A centrifuge motor, 62 mm in diameter, stands upright on this part, which in turn rests on three soft rubber mounts. Datum is the motor's axis. The motor takes four M4 screws from below at (±16, ±16) mm. The mounts have M4 studs on a 40 mm radius at 90°, 210° and 330°, and their nuts, 7 mm across flats, are tightened from above with the motor already in place. A vibration sensor board, 16 × 21 mm, stands on two M3 standoffs, 48 mm out along the 150° line and 7.5 mm to either side of it, and must move with the motor. Any one mount may carry 30 N up or down. The place is dry and indoors. We build 3,000 a year.

The sensor must feel the motor and not a flexing bracket, so the part is a flat, stiff plate: 3 mm galvanised steel, laser-cut, with no bends and no paint.

A 62 mm disc backs the motor. Three arms, 18 mm wide, reach out to the mounts, whose nuts then stand about 5 mm clear of the motor's side, where a spanner can reach them. With 30 N on one arm, and the lever taken right back to the motor screws, 24 mm at most, bending is 30 × 24 / (18 × 3² / 6) = 27 MPa, far below yield.

The sensor sits on a lug 24 mm wide at 150°, between two arms, with M3 threads tapped in the plate. Mount and motor holes are 4.5 mm for M4. The corners where arms and lug leave the disc are rounded to 4 mm. A 20 mm hole opens the middle.

CAD program (build123d, mm):

```python
"""Motor plate."""

from math import cos, radians, sin
from build123d import *

PLATE_T = 3
MOTOR_D = 62
MOUNTS = [(40 * cos(radians(a)), 40 * sin(radians(a))) for a in (90, 210, 330)]
MOTOR_SCREWS = [(x, y) for x in (-16, 16) for y in (-16, 16)]
SENSOR, SENSOR_SCREWS = Rot(0, 0, 150) * Pos(43, 0), [(5, -7.5), (5, 7.5)]  # one glass sample tube with none opposite it in the centrifuge's rotor shakes the sensor by 0.4 g at 5000 rpm and 1.6 at 11000; the drive is cut at half of that
CUT = Mode.SUBTRACT


def spots(frame, points):
    return [tuple((frame * Pos(p)).position)[:2] for p in points]


tapped = True

with BuildPart() as plate:
    with BuildSketch() as face:
        Circle(MOTOR_D / 2)
        for x, y in MOUNTS:
            SlotCenterPoint((x / 2, y / 2), (x, y), 18)
        with Locations(SENSOR * Pos(-10, 0)):
            RectangleRounded(40, 24, 4)
        fillet(face.vertices().sort_by_distance((0, 0, 0))[:8], 4)
        Circle(10, mode=CUT)
        with Locations(MOUNTS + MOTOR_SCREWS):
            Circle(2.25, mode=CUT)
    extrude(amount=PLATE_T)
    if tapped:
        with Locations(spots(SENSOR, SENSOR_SCREWS)):
            Hole(1.5)

result = plate.part
```
